A bench heater for sample tubes needs a see-through cover over its block, which runs at up to 105 °C. Plan for 3,000 a year, wiped daily with 70% ethanol.

Datum: the hinge axis, 5.5 mm above a flat deck, at mid-width.

- Deck opening to cover: 98.6 x 79.6 mm, centred 57.5 mm in front. 5 ml tubes stand up to 18 mm above the deck, 15 ml tubes about 73 mm.
- Two hinge jaws, 16 mm wide, centred 41 mm to each side. Each holds the cover's rear wall in a 2.7 mm slot; the slot's floor passes under the wall, 0.2 to 1.8 mm above the deck. The wall's outer face starts 6 mm in front of the axis and leans 1° forward.
- A 3 mm pin in each jaw enters that wall at axis height, 37.6 mm to each side.
- At 102° the rear wall rests on two stops, 50.2 to 66.2 mm to each side and 17 to 20 mm behind the axis, and must stay there by weight.

Shut, it may rise 55 mm above the deck. Open, nothing may pass 69 mm behind the axis.

Clear polycarbonate stays stiff above a 105 °C block, where acrylic could soften. Its resistance to ethanol has to be tested. At 3,000 a year a shallow box suits injection moulding: an even 2.5 mm wall, 1° of draft, and a rim at the parting line.

- **Width, 154 mm.** The rear wall has to reach past the stops, which end 66.2 mm from the middle.
- **Depth, 97 mm.** The front wall lands on the deck 3 mm ahead of the opening.
- **Height, 33 mm.** Inside, 30.5 mm leaves 12.5 mm above 5 ml tubes. 15 ml tubes stand over 40 mm too high for it, and even a cover of the full 55 mm wouldn't shut over them: they have to be heated with the cover open. Open, the box reaches 48 mm behind the axis, within the 69 allowed.

The centre of mass lies about 55 mm in front of the axis and 18 mm above it. That adds 18° to the 12° past upright, so the open lid leans 30° past balance.

Two rim notches, 18 mm wide and 2 mm high, clear the jaws' floors, so the rim still meets the deck. The 3.2 mm pin holes lie across the mould's pull and are drilled afterwards, which saves slides.

CAD program (build123d, mm):

```python
"""Lid, shut. The origin is the middle of its rim, on the deck; the hinge axis lies at y = 54.5, z = 5.5."""

from functools import cache
from build123d import *

DRAFT, ROOT_R = 1, 0.8
LID_W = 154
LID_L = 97
LID_H = 33
LID_T = 2.5
LID_R = 3.5
HINGE_Z = 5.5
LEAF_W = 16
LID_LEAF_X = 41
JAW_T = 1.6
JAW_LIFT = 0.2
NOTCH_H = 2 * JAW_LIFT + JAW_T
LID_SCREW_X = 3.4
LID_HOLE = 3.2
LID_HOLES = [(s * (LID_LEAF_X - LID_SCREW_X), HINGE_Z) for s in (-1, 1)]


@cache
def lid_form(inset):
    """The lid's solid form, or at inset = LID_T the room inside it."""
    with BuildPart() as form:
        with BuildSketch():
            RectangleRounded(LID_W - 2 * inset, LID_L - 2 * inset, LID_R + 1 - inset)
        extrude(amount=LID_H - inset, taper=DRAFT)
        fillet(form.edges().group_by(Axis.Z)[-1], LID_R - inset)
    return form.part


def lid_moulding():
    with BuildPart() as lid:
        add(lid_form(0))
        add(lid_form(LID_T), mode=Mode.SUBTRACT)
        with BuildSketch(Plane.XZ.offset(-LID_L / 2)) as notches:  # the hinges' jaws sit in these
            with Locations((-LID_LEAF_X, 0), (LID_LEAF_X, 0)):
                Trapezoid(LEAF_W + 2, NOTCH_H, 90 - 3 * DRAFT, align=(Align.CENTER, Align.MIN))
            fillet(notches.vertices().group_by(Axis.Y)[-1], ROOT_R)
        extrude(amount=LID_T + 1, mode=Mode.SUBTRACT)
    return lid.part


with BuildPart() as lid:
    add(lid_moulding())
    with BuildSketch(Plane.XZ.offset(-LID_L / 2)):
        with Locations(*LID_HOLES):
            Circle(LID_HOLE / 2)
    extrude(amount=LID_T + 1, mode=Mode.SUBTRACT)

result = lid.part
```
